Four of these hold the legs of a 49 kg drone between two frame plates. Let x run outward from the craft's centre and z up from the lower plate's top face. The upper plate's underside is at z = 64.7, and both plates have M4 holes at x = 124 and 141. A truss plate that links two neighbouring sockets lies on x = 110, with M4 screws at z = 5 and 59.7. The leg is a thin tube, 22.2 mm across with a 0.9 mm wall. Its top end is centred at x = 171.7, z = 36, and it leans outward by 19° on its way down. A firm landing pushes 360 N up the leg, and a 100 N shove along the skids bends each socket by 17 N m. The tube must be removable and keep its turn. That makes 160 a year, all out in the weather.

The leg arrives at 19° while both plates lie level, so one milled piece of 6061-T6 joins the two directions.

A 12 mm thick web, 40 mm long, stands between the plates. A window takes out its middle and leaves 8 mm flanges for the M4 threads above and below. The truss plate's screws enter the inner face. They stand 54.7 mm apart, so the 17 N m becomes about 310 N on each.

The cup takes 32 mm of the tube in a 22.3 mm bore. The tube's end rests on a ledge round a 16 mm hole, and 360 N on the tube's 60 mm² of section is only 6 MPa. Pinching alone could crush the thin wall. A 3 mm cross pin therefore fixes the tube and its turn, and one M4 screw across a 1.2 mm slit only takes up the play. Pin and screw come out again for a new leg.

CAD program (CadQuery, mm):

```python
"""Strut socket: a web between the two frame plates, and a slit cup for the leg, here called the strut.
x runs outward from the craft's centre. z runs up from the ground, so the brief's z = 0, the lower plate's top face, is at 1458 (GEAR_PLATE_TOP).
LOWER_Z and LOWER_TOP are the underside and top of the brief's upper plate."""

from math import cos, radians, sin, sqrt, tan
import cadquery as cq


def sind(angle):
    return sin(radians(angle))


def cosd(angle):
    return cos(radians(angle))


def tand(angle):
    return tan(radians(angle))


def turned_by(x, y, angle):
    return x * cosd(angle) - y * sind(angle), x * sind(angle) + y * cosd(angle)


CLEAR = {3: 3.4, 4: 4.5, 5: 5.5}  # clearance holes by thread
CORE = {3: 2.5, 4: 3.3, 5: 4.2, 8: 6.8}  # tap drills by thread
PITCH = {3: 0.5, 4: 0.7, 5: 0.8, 6: 1, 8: 1.25}
LEAD = 0.5  # lead-in chamfers
SLIT = 1.2  # sawn slits of all clamps
GRIP = 0.1  # a clamp's bore over its drawn tube, before it is screwed shut
STRUT_PIN_D = 3
THICK = 2.28
MID_R = 5
LARGE_R = 6.5
LOWER_TOP, PLATE_GAP = 1525, 80
LOWER_Z = LOWER_TOP - THICK
GEAR_PLATE_TOP = 1458
WEB_SCREW_EDGE = 5
WEB_TAP = 7.5
SKID_X = 380
SKID_Z = 40
STRUT_D = 22.225
SPLAY = 6
TOP_SPLAY = 19
KNEE_Z = 1262
STRUT_TOP_Z = 1494
SOCKET_R, SOCKET_DEPTH, SOCKET_CAP, SOCKET_WEB, SOCKET_LUG, SOCKET_PINCH, SOCKET_DRAIN = 14.5, 32, 4, 12, 27, (22.5, -15), 16
SOCKET_SCREW_X, SOCKET_X, SOCKET_FLANGE = (124, 141), (110, 150), 8


def strut_x(z):
    return SKID_X - (min(z, KNEE_Z) - SKID_Z) * tand(SPLAY) - max(z - KNEE_Z, 0) * tand(TOP_SPLAY)


def about(width, middle=0):
    return middle - width / 2, middle + width / 2


WEB_H, WEB_Z = LOWER_Z - GEAR_PLATE_TOP, (LOWER_Z + GEAR_PLATE_TOP) / 2
WEB_SCREW_Z = about(WEB_H - 2 * WEB_SCREW_EDGE)
STRUT_TOP = (strut_x(STRUT_TOP_Z), STRUT_TOP_Z)


def on_socket(out, along):
    """Across and along the strut from its top end, as (x, z)."""
    x, z = turned_by(out, along, TOP_SPLAY)
    return STRUT_TOP[0] + x, STRUT_TOP[1] + z


# Both planes start at the strut's top end: one lies across the strut, the other along it.
ORIGIN, OUT = (STRUT_TOP[0], 0, STRUT_TOP[1]), (cosd(TOP_SPLAY), 0, sind(TOP_SPLAY))
SOCKET_FRAME = cq.Plane(origin=ORIGIN, xDir=OUT, normal=(-sind(TOP_SPLAY), 0, cosd(TOP_SPLAY)))
SOCKET_SIDE = cq.Plane(origin=ORIGIN, xDir=OUT, normal=(0, -1, 0))


def socket_web():
    x0, x1 = SOCKET_X
    corner = on_socket(-SOCKET_R, SOCKET_CAP)
    window = (
        cq.Workplane("XY", origin=((x0 + x1) / 2, 0, WEB_Z))
        .box(x1 - x0 - 7, SOCKET_WEB, WEB_H - 2 * SOCKET_FLANGE)
        .edges("|Y")
        .fillet(MID_R)
    )
    return (
        cq.Workplane("XZ")
        .polyline([
            (x0, GEAR_PLATE_TOP),
            (x1 + 10, GEAR_PLATE_TOP),
            on_socket(-SOCKET_R, -SOCKET_DEPTH),
            on_socket(SOCKET_LUG, -SOCKET_DEPTH),
            on_socket(SOCKET_LUG, SOCKET_CAP),
            corner,
            (x1, LOWER_Z),
            (x0, LOWER_Z),
        ])
        .close()
        .extrude(SOCKET_WEB / 2, both=True)
        .edges(cq.selectors.NearestToPointSelector((corner[0], 0, corner[1])))
        .fillet(MID_R)
        .cut(window)
    )


def socket_cup():
    half = SOCKET_WEB / 2
    # The fillets between the round cup and its lug touch them at these points.
    lug_x = sqrt((SOCKET_R + LARGE_R) ** 2 - (half + LARGE_R) ** 2)
    share = SOCKET_R / (SOCKET_R + LARGE_R)
    cup_x, cup_y = lug_x * share, (half + LARGE_R) * share
    return (
        cq.Workplane(SOCKET_FRAME)
        .workplane(offset=-SOCKET_DEPTH)
        .moveTo(-SOCKET_R, -SOCKET_R)
        .lineTo(0, -SOCKET_R)
        .tangentArcPoint((cup_x, -cup_y), relative=False)
        .tangentArcPoint((lug_x, -half), relative=False)
        .lineTo(SOCKET_LUG, -half)
        .lineTo(SOCKET_LUG, half)
        .lineTo(lug_x, half)
        .tangentArcPoint((cup_x, cup_y), relative=False)
        .tangentArcPoint((0, SOCKET_R), relative=False)
        .lineTo(-SOCKET_R, SOCKET_R)
        .close()
        .extrude(SOCKET_DEPTH + SOCKET_CAP)
    )


# The strut's bore with its lead-in, and the drain through the cap
bore_r = (STRUT_D + GRIP) / 2
bore = (
    cq.Workplane(SOCKET_SIDE)
    .polyline([
        (0, -SOCKET_DEPTH),
        (bore_r + LEAD, -SOCKET_DEPTH),
        (bore_r, -SOCKET_DEPTH + LEAD),
        (bore_r, 0),
        (SOCKET_DRAIN / 2, 0),
        (SOCKET_DRAIN / 2, SOCKET_CAP + 1),
        (0, SOCKET_CAP + 1),
    ])
    .close()
    .revolve(360, (0, 0), (0, 1))
)

slit = (
    cq.Workplane(SOCKET_FRAME)
    .workplane(offset=-SOCKET_DEPTH - 1)
    .center((SOCKET_LUG + 1) / 2, 0)
    .rect(SOCKET_LUG + 1, SLIT)
    .extrude(SOCKET_DEPTH + SOCKET_CAP + 2)
)

# Across a slit lug: clear on the head's side, tapped beyond the slit.
pinch = cq.Workplane(SOCKET_SIDE).center(*SOCKET_PINCH)
pinch_clear = pinch.circle(CLEAR[4] / 2).extrude(-SOCKET_WEB / 2)
pinch_thread = pinch.circle(4 / 2).extrude(SOCKET_WEB / 2, both=True)

plate_screws = (
    cq.Workplane("XY", origin=(0, 0, GEAR_PLATE_TOP))
    .pushPoints([(x, 0) for x in SOCKET_SCREW_X])
    .circle(4 / 2)
    .extrude(PLATE_GAP)
)

web_screws = cq.Workplane("YZ", origin=(SOCKET_X[0], 0, WEB_Z)).pushPoints([(0, z) for z in WEB_SCREW_Z])
web_threads = web_screws.circle(4 / 2).extrude(WEB_TAP)
web_cores = web_screws.circle(CORE[4] / 2).extrude(WEB_TAP + 3 * PITCH[4])

strut_pin = (
    cq.Workplane(SOCKET_SIDE)
    .center(0, SOCKET_PINCH[1])
    .circle(STRUT_PIN_D / 2)
    .extrude(SOCKET_R + 1, both=True)
)

result = (
    socket_web()
    .union(socket_cup())
    .cut(bore)
    .cut(slit)
    .cut(pinch_clear)
    .cut(pinch_thread)
    .cut(plate_screws)
    .cut(web_threads)
    .cut(web_cores)
    .cut(strut_pin)
)
```
